The hose of a suction pool cleaner pushes onto this piece, which must turn endlessly so that the hose can't wind up. Heights are from the face of the thrust washer on which it runs (36 mm bore, 42.5 mm outside). Below that face, the outlet has a 36 mm bore. Above it, a nut leaves a room 43.7 mm across, up to a shoulder at 3.3 mm, then an opening of 39.5 mm up to 6.3 mm. The hose has a 32 mm bore and a push-on cuff of 38 mm, and may be pulled with 150 N along its axis. It works in sun and chlorinated water, and a small leak does no harm. 30,000 are needed each year.

ASA bears the sun and shrinks less than PP in the mould, which helps both running fit and hose seat. A flange, 43 mm across and 2.5 mm thick, lies on the washer with 0.8 mm of end play under the nut's shoulder. At 150 N it bears on about 190 mm² of that shoulder, or 0.8 MPa.

An 11 mm pilot, 35.5 mm across at the flange, centres it in the outlet. Its close fit is the only seal.

The hose's seat tapers from 38.9 mm at the nut to 37.8 mm at the tip. A 38 mm cuff starts freely, touches after about 7 mm and is 0.7 mm tight while still 8 mm from the nut. Only that grip holds it off: at the nut it would be 0.9 mm tight, so a hard push can bring it against the nut, where it rubs and brakes the swivel. The owner's leaflet must say to leave a gap of about 5 mm between cuff and nut. The bore is 32 mm at the flange and widens both ways for draft. The mould parts at the flange's bearing face, which keeps a seam off both the pilot and the hose's seat.

The part in OpenSCAD (millimetres):

```openscad
// Swivel spigot. Its flange turns between the thrust washer and the nut, and its pilot in the body's outlet.

$fn = 180;

LEAST_DRAFT = 0.6;
WALL = 3;
PLAY = 0.25;
LEAD_IN = 0.5;
COLLAR_END = 550;
JOURNAL_D = 36;
PILOT_L = 11;
WASHER_T = 1.5;
FLANGE_T = 2.5;
FLANGE_D = 43;
END_PLAY = 0.8;
NUT_L = 38;
SPIGOT_END = 628;
SPIGOT_D = 39;
SPIGOT_TIP_D = 37.8;
SPIGOT_BORE = 32;

NOSE_END = COLLAR_END + NUT_L - WALL - END_PLAY - FLANGE_T - WASHER_T;
SPIGOT_X = NOSE_END + WASHER_T;

length = SPIGOT_END - SPIGOT_X;
bore = SPIGOT_BORE / 2;
pilot = JOURNAL_D / 2 - PLAY;
pilot_end = pilot - PILOT_L * tan(LEAST_DRAFT);

root = [SPIGOT_D / 2, FLANGE_T];
tip = [SPIGOT_TIP_D / 2, length];
tip_bore = [bore + length * tan(LEAST_DRAFT), length];

function unit(v) = v / norm(v);

// Arc of radius r that rounds corner p on the way from a to b
function fillet(a, p, b, r, steps = 16) =
    let (
        u = unit(a - p),
        v = unit(b - p),
        half = acos(u * v) / 2,
        centre = p + unit(u + v) * r / sin(half),
        from = p + u * r / tan(half) - centre,
        start = atan2(from[1], from[0]),
        sweep = sign(u[1] * v[0] - u[0] * v[1]) * (180 - 2 * half)
    )
    [for (i = [0 : steps])
        let (angle = start + sweep * i / steps)
        centre + r * [cos(angle), sin(angle)]];

module profile() {
    polygon(concat(
        [
            [bore, 0],
            [bore + PILOT_L * tan(LEAST_DRAFT), -PILOT_L],
            [pilot_end - LEAD_IN, -PILOT_L],
            [pilot_end + LEAD_IN * sin(LEAST_DRAFT), -PILOT_L + LEAD_IN * cos(LEAST_DRAFT)],
            [pilot, 0],
            [FLANGE_D / 2, 0],
            [FLANGE_D / 2, FLANGE_T]
        ],
        fillet([FLANGE_D / 2, FLANGE_T], root, tip, 0.6),
        fillet(root, tip, tip_bore, 0.8),
        [tip_bore]
    ));
}

rotate_extrude() profile();
```
